- This key locks a lifting magnet's lever at ON. It slides across the lever and catches a fixed pin.
- Datum: the lever's axis; y towards the pin's free end, x to the side where the pin stands at ON.
- Slot in the lever: 14 x 20 with corners of 4, floor at y -12.3, gate for a tooth 8.2 wide.
- Pin: 19 across, hard, its end at y 16.5 with a 1 mm chamfer. At the ON stop its flank is at x 15.9.
- The lever must pass the pin on the way to ON without the button being pressed, and then hold 1.64 kN.
- Release rod: a blade at y 1.5 to 5, up to x 2.2, runs through the key. Its 1 in 2 wedge moves 20, the first 8 of them idle, and must draw the key clear. The key must also sink without moving the rod.
- A spring of 6.5 diameter pushes from the slot's floor.
- Greased; some damp. One per lifter, 2,000 a year.

The body is 13.8 x 19.8, 0.2 under the slot each way. Its tip stands at y 21.5, which overlaps the pin by 5; the wedge draws it in by 6, so it clears by 1.

A tooth 7 wide reaches to x 14, and its square end meets the pin. The key passes the load on to the slot's walls. Contact is a line only 4 mm long, with a pressure of about 1,260 MPa, so the key is milled from 42CrMo4 and hardened to 48 HRC.

The leading side has a 28° bevel that starts below the pin's end, so the pin pushes the key in as the lever passes.

The rod's blade goes through a window. Its lower side is the ramp that the wedge presses on, and its roof is at y 11.5, which leaves room for the key to sink 6 past a blade that stays still. An 8 mm pocket in the tail seats the spring. Zinc plating keeps off rust. At 48 HRC the hydrogen from plating can crack the key under load, so it is baked at 200 °C for 24 hours, begun within 4 hours of plating.

The part in build123d (millimetres):

```python
"""Safety key. Its bevel rides over the lock pin going to ON, and its square tooth holds. The window lets it sink without moving the rod."""

from math import radians, tan
from build123d import *

STEM_D = 30
KEY_TRAVEL, WEDGE_SLOPE = 6, 1 / 2
KEY_SLOT_LENGTH = 20
KEY_SLOT_WIDTH = 14
KEY_SLOT_R = 4
KEY_PLAY = 0.2
KEY_TAIL, KEY_SPARE, KEY_ROOT_R = 6, 0.3, 0.762
KEY_PROUD, KEY_BEVEL = 6.5, 28
TOOTH_WIDTH, TOOTH_REACH, TOOTH_R = 7, 14, 1  # reaches out to the lock pin, 1.9 short of it at the ON stop
KEY_POCKET_D, KEY_POCKET_AT = 8, -3.5
BLADE_UNDER, BLADE_TOP, BLADE_SIDE, BLADE_R = 1.5, 5, 2.2, 6  # the rod's milled end, from its axis
KEY_T, KEY_WIDTH, KEY_TIP = KEY_SLOT_WIDTH - KEY_PLAY, KEY_SLOT_LENGTH - KEY_PLAY, STEM_D / 2 + KEY_PROUD
KEY_ROOM = KEY_TRAVEL + KEY_SPARE
TOOTH_UNDER = KEY_TIP - KEY_TRAVEL
WINDOW_ROOF, WINDOW_BACK = BLADE_TOP + KEY_ROOM + KEY_PLAY, BLADE_SIDE + KEY_ROOT_R
ON_BASE = (Align.CENTER, Align.CENTER, Align.MIN)


def near(corners, *points):
    """The corners of a sketch that lie at these points."""
    return [corners.sort_by_distance((*point, 0))[0] for point in points]


with BuildPart(mode=Mode.PRIVATE) as window:
    with BuildSketch(Plane.YZ.offset(WINDOW_BACK)) as ramp:
        Polygon((BLADE_UNDER, 0), (BLADE_UNDER, -KEY_WIDTH), (WINDOW_ROOF, -KEY_WIDTH), (WINDOW_ROOF, KEY_WIDTH),
                (BLADE_UNDER - WEDGE_SLOPE * KEY_WIDTH, KEY_WIDTH), align=None)
        fillet(near(ramp.vertices(), (BLADE_UNDER, 0)), BLADE_R)
    extrude(amount=-KEY_T)
    fillet(window.edges().group_by(Axis.X)[-1], KEY_ROOT_R)
with BuildPart() as part:
    with BuildSketch(Plane.XZ.offset(KEY_TAIL)):
        RectangleRounded(KEY_T, KEY_WIDTH, KEY_SLOT_R)
    extrude(amount=-KEY_TAIL - KEY_TIP - 2 * TOOTH_WIDTH)
    with BuildSketch(Plane.YZ.offset(KEY_T / 2)):
        with Locations((KEY_TIP, 0)):
            RectangleRounded(2 * KEY_TRAVEL, TOOTH_WIDTH, TOOTH_R)
    extrude(amount=TOOTH_REACH - KEY_T / 2)
    fillet(part.edges(Select.LAST).group_by(Axis.X)[0], KEY_ROOT_R)
    with BuildSketch():
        lead, over = -KEY_T / 2, 2 * KEY_TIP
        Polygon((lead, TOOTH_UNDER), (lead + KEY_TRAVEL / tan(radians(KEY_BEVEL)), KEY_TIP), (STEM_D, KEY_TIP), (STEM_D, over), (lead, over), align=None)
    extrude(amount=KEY_WIDTH, both=True, mode=Mode.SUBTRACT)
    add(window.part, mode=Mode.SUBTRACT)
    with Locations(Plane((0, 0, KEY_POCKET_AT), z_dir=(0, -1, 0))):
        Cylinder(KEY_POCKET_D / 2, KEY_TAIL, align=ON_BASE, mode=Mode.SUBTRACT)
    fillet(part.edges(Select.LAST).group_by(Axis.Y)[-1], KEY_ROOT_R)
    chamfer(part.edges().group_by(Axis.Y)[0], KEY_SPARE)

result = part.part
```
